- Houses the motor that turns a robot's upright lift screw, and passes the screw's thrust to the arm.
- Datum: the face against the arm's ceiling, on the axis; z toward the motor's tail.
- Arm: 52 mm bore through 8.5 mm of wall; four M4 x 16 screws come through it on a 64 circle at ±60° and ±120°.
- Screw bearings: a matched pair, 37 outside, 18 long or up to 0.5 less. A cap clamps them from the nose with four M3 screws on a 45 circle. Behind them turns a locknut, 32 across, 7.4 long.
- Stator: 60.1 x 20, with 6 mm coil heads, 53 across, needing 2 mm of air.
- End shield: 60 x 5 spigot, four M3 screws on a 69 circle at 59° and every 90°.
- A 4 mm lead, in a rubber grommet 6.5 across that is pressed into a 6 mm hole, and an M3 earth screw on the 180° side.
- Room: an 80 mm circle, and 38 to each side.
- Load: 540 N along the axis, 46 N m of tilt; up to 80 K warm.
- 1,200 a year.

Thrust and tilt enter through the bearings and leave through the ceiling face, so the metal goes there. A 14 mm floor holds the bearing seat, its shoulder and the 9 mm deep M4 threads.

The seat is 17.3 mm deep. Even a pair 0.5 mm under its width stands 0.2 mm proud, so the cap always clamps it. The shoulder's 33 mm bore clears the locknut.

Behind the floor the stack sets the length: 14 + 2 + 6 + 20 + 6 + 2 + 5 = 55 mm.

The body is turned from 6061-T6 bar, 79 mm across, then milled to a 66 mm square that leaves the room at its sides. Over the 60 mm stator bore this leaves 3 mm of wall. The stator is shrunk in with 0.1 mm, about 0.1 / 60 x 69,000 = 115 MPa round the wall. Warming by 80 K gives up 0.06 mm, so the grip holds.

The model, in CadQuery:

```python
"""J3 housing."""

import math
import cadquery as cq

SLIP_WALL = 10
SPOT = 1.5
PILOT = 0.005  # play of the nose in the arm's bore
NIP = 0.7  # a matched pair of outer rings, up to 0.5 under its width, still stands proud of its seat, so that the cap clamps it
EDGE = 0.4  # lead-in on bores, spigots and shaft ends
PITCH = {3: 0.5, 4: 0.7}
BEARING_D, BEARING_WIDTH = 37, 9
SHIELD_SPIGOT = 5
LEAD_HOLE = 6
COIL_AIR = 2  # all round the potted coil heads
MOTOR_EARTH_Y = 12

frame, corner, stator = 66, 79, 60
stack, coil, floor = 20, 6, 14
nose_d, nose = 52, SLIP_WALL - SPOT
bolt, bolt_r = 4, 32
tie_r, tie_angle = 34.5, 59
lead = 180
stack_low = floor + COIL_AIR + coil
length = stack_low + stack + coil + COIL_AIR + SHIELD_SPIGOT
front_z = -nose - NIP
lead_z = floor + COIL_AIR + 2.5
THRUST_CAP_RELIEF, THRUST_CAP_SCREW_R = 33, 22.5


def polar(r, angle):
    return r * math.cos(math.radians(angle)), r * math.sin(math.radians(angle))


def circle(r, count, start=0):
    return [polar(r, start + 360 * k / count) for k in range(count)]


def above(z):
    return cq.Plane((0, 0, z), (1, 0, 0), (0, 0, 1))


def below(z):
    """A face that looks down; its spots have the piece's x and minus its y."""
    return cq.Plane((0, 0, z), (1, 0, 0), (0, 0, -1))


def facing(angle, distance):
    """An upright face that looks toward this compass angle; its spots run along it and up."""
    return cq.Plane((*polar(distance, angle), 0), (*polar(1, angle + 90), 0), (*polar(1, angle), 0))


def drill(part, face, spots, d, depth):
    return part.copyWorkplane(cq.Workplane(face)).pushPoints(spots).hole(d, depth)


def tapped(part, face, spots, d, depth):
    part = drill(part, face, spots, d, depth)
    return drill(part, face, spots, d - PITCH[d], depth + 2 * PITCH[d])


M3_BOLT_SPOTS = [polar(bolt_r, a) for a in (60, 120, 240, 300)]

# From the nose: the screw bearings' seat and its shoulder, the room of the coils, and the stator's seat.
nose_r = (nose_d - PILOT) / 2
seat_r = BEARING_D / 2
seat_z = front_z + 2 * BEARING_WIDTH
relief_r = THRUST_CAP_RELIEF / 2
coil_r = (stator - 3) / 2
outside = [
    (nose_r - EDGE, -nose),
    (nose_r, -nose + EDGE),
    (nose_r, 0),
    (corner / 2 - EDGE, 0),
    (corner / 2, EDGE),
    (corner / 2, length - EDGE),
    (corner / 2 - EDGE, length),
]
bore = [
    (seat_r + EDGE, -nose),
    (seat_r, -nose + EDGE),
    (seat_r, seat_z),
    (relief_r + EDGE, seat_z),
    (relief_r, seat_z + EDGE),
    (relief_r, floor - EDGE),
    (relief_r + EDGE, floor),
    (coil_r, floor),
    (coil_r, stack_low - EDGE),
    (coil_r + EDGE, stack_low),
    (stator / 2, stack_low),
    (stator / 2, length - EDGE),
    (stator / 2 + EDGE, length),
]
body = cq.Workplane("XZ").polyline(outside + bore[::-1]).close().revolve(360, (0, 0, 0), (0, 1, 0))

# Four flats make the motor's square frame.
body = body.intersect(
    cq.Workplane("XY", origin=(0, 0, -nose)).rect(frame, frame).extrude(length + nose)
)

# motor bolts
body = tapped(body, below(0), M3_BOLT_SPOTS, bolt, 9)
# thrust cap
body = tapped(body, below(-nose), circle(THRUST_CAP_SCREW_R, 4), 3, 7)
# shield screws
body = tapped(body, above(length), circle(tie_r, 4, tie_angle), 3, 8)
# earth screw
body = tapped(body, facing(lead, frame / 2), [(MOTOR_EARTH_Y, lead_z)], 3, 4.5)
# motor lead
body = drill(body, facing(lead, frame / 2), [(0, lead_z)], LEAD_HOLE, (frame - stator) / 2 + 2.5)

result = body
```
